A robot's forearm is rolled by a frameless motor behind a hollow reducer. The housing holds the stator, the rotor's rear bearing and the brake in line with the reducer.

All depths run rearward from the back of the reducer's flange.
- Reducer: 70 mm flange with eight M3 holes on 64 mm; its 50 mm cover stands out 4 mm.
- Stator: 50 mm outside, core from 12 to 20 mm deep, windings 47 mm across and 4 mm longer at each end. The air gap to the rotor is 0.5 mm.
- Bearing: 15 x 24 x 5, from 26 to 31 mm deep.
- Brake: 48 mm across, seated at 33 mm, three M2.5 on 42 mm, holding 0.6 N m.
- Three motor leads, 1 mm each, leave at the side.
- Room: a 71 mm bore.
- Needed: 200 a year.

An air gap of 0.5 mm leaves little for eccentricity, so the stator's bore and the bearing's seat are turned in one chucking. 6061-T6 machines easily and carries the windings' heat away; it is anodised.

One 50.05 mm bore does two jobs: its mouth slips over the reducer's cover and centres the housing, and its shoulder at 20 mm locates the stator. Beyond that a 48 mm room clears the end windings.

The body is 56 mm across, which leaves a 3 mm wall and lets the M3 heads on the 64 mm circle pass beside it. Those screws clamp a flange 4 mm thick together with the reducer. The rear wall is 7 mm thick, enough for the 5 mm bearing and for the brake's M2.5 threads right through. A 4 mm side hole beside the windings takes the leads in a bush.

The model, in CadQuery:

```python
"""J4 motor housing. z = 0 is the front of the reducer's flange, 7 mm ahead of its back; rearward is -z."""

import math
import cadquery as cq

CLEAR = {2: 2.4, 2.5: 2.9, 3: 3.4, 4: 4.5, 5: 5.5}
LEAD_IN = 0.5
SLIP = 0.03
BOND = 0.05

UNIT_14_FLANGE = (70, 7)  # diameter, thickness
UNIT_14_FIXING = (64, 8, 3)  # circle, number, thread
ROLL_MOTOR_STATOR = 50
ROLL_MOTOR_FIXING = (42, 3, 2.5)  # circle, number, thread
ROLL_BEARING = (15, 24, 5)
CABLE_BUSH = (2.8, 4)
CAN_D, CAN_FLANGE, CAN_SHOULDER, CAN_FLOOR, CAN_END = 56, -11, -27, -33, -40  # the J4 motor's housing, from the reducer's seat


def bore_profile(mouth, steps):
    """A stepped bore: (diameter, height of its floor) from the mouth inward, each step with a lead-in."""
    way, z, profile = math.copysign(1, steps[0][1] - mouth), mouth, []
    for d, floor in steps:
        profile += [(d + 2 * LEAD_IN, z), (d, z + way * LEAD_IN), (d, floor)]
        z = floor
    return profile


def spigot(d, tip, root):
    """A shaft's end with its lead-in, from the tip to the shoulder."""
    return [(d - 2 * LEAD_IN, tip), (d, tip + math.copysign(LEAD_IN, root - tip)), (d, root)]


def turned(outside, inside):
    """The solid of (diameter, height) corners, revolved about z."""
    profile = [(d / 2, z) for d, z in outside + inside]
    return cq.Workplane("XZ").polyline(profile).close().revolve(360, (0, 0), (0, 1))


flange_d, flange_t = UNIT_14_FLANGE
housing = turned(
    [*spigot(CAN_D, CAN_END, CAN_FLANGE), (flange_d, CAN_FLANGE), (flange_d, -flange_t)],
    bore_profile(-flange_t, [
        (ROLL_MOTOR_STATOR + BOND, CAN_SHOULDER),
        (48, CAN_FLOOR),
        (ROLL_BEARING[1] + SLIP, CAN_FLOOR - ROLL_BEARING[2]),
        (21, CAN_END),
    ]),
)

# clearance holes in the flange, straddling the x axis
circle, count, thread = UNIT_14_FIXING
flange_holes = (
    cq.Workplane("XY", origin=(0, 0, CAN_FLANGE - 1))
    .polarArray(circle / 2, 180 / count, 360, count)
    .circle(CLEAR[thread] / 2)
    .extrude(-flange_t - (CAN_FLANGE - 1))
)

# tapped holes through the rear wall
circle, count, thread = ROLL_MOTOR_FIXING
rear_holes = (
    cq.Workplane("XY", origin=(0, 0, CAN_END))
    .polarArray(circle / 2, 180 / count, 360, count)
    .circle(thread / 2)
    .extrude(CAN_FLOOR + 1 - CAN_END)
)

# cable bush, through the side wall
bush_hole = (
    cq.Workplane("XZ", origin=(0, CAN_D / 2 + 1, CAN_FLOOR + 3))
    .circle(CABLE_BUSH[1] / 2)
    .extrude(6)
)

result = housing.cut(flange_holes).cut(rear_holes).cut(bush_hole)
```
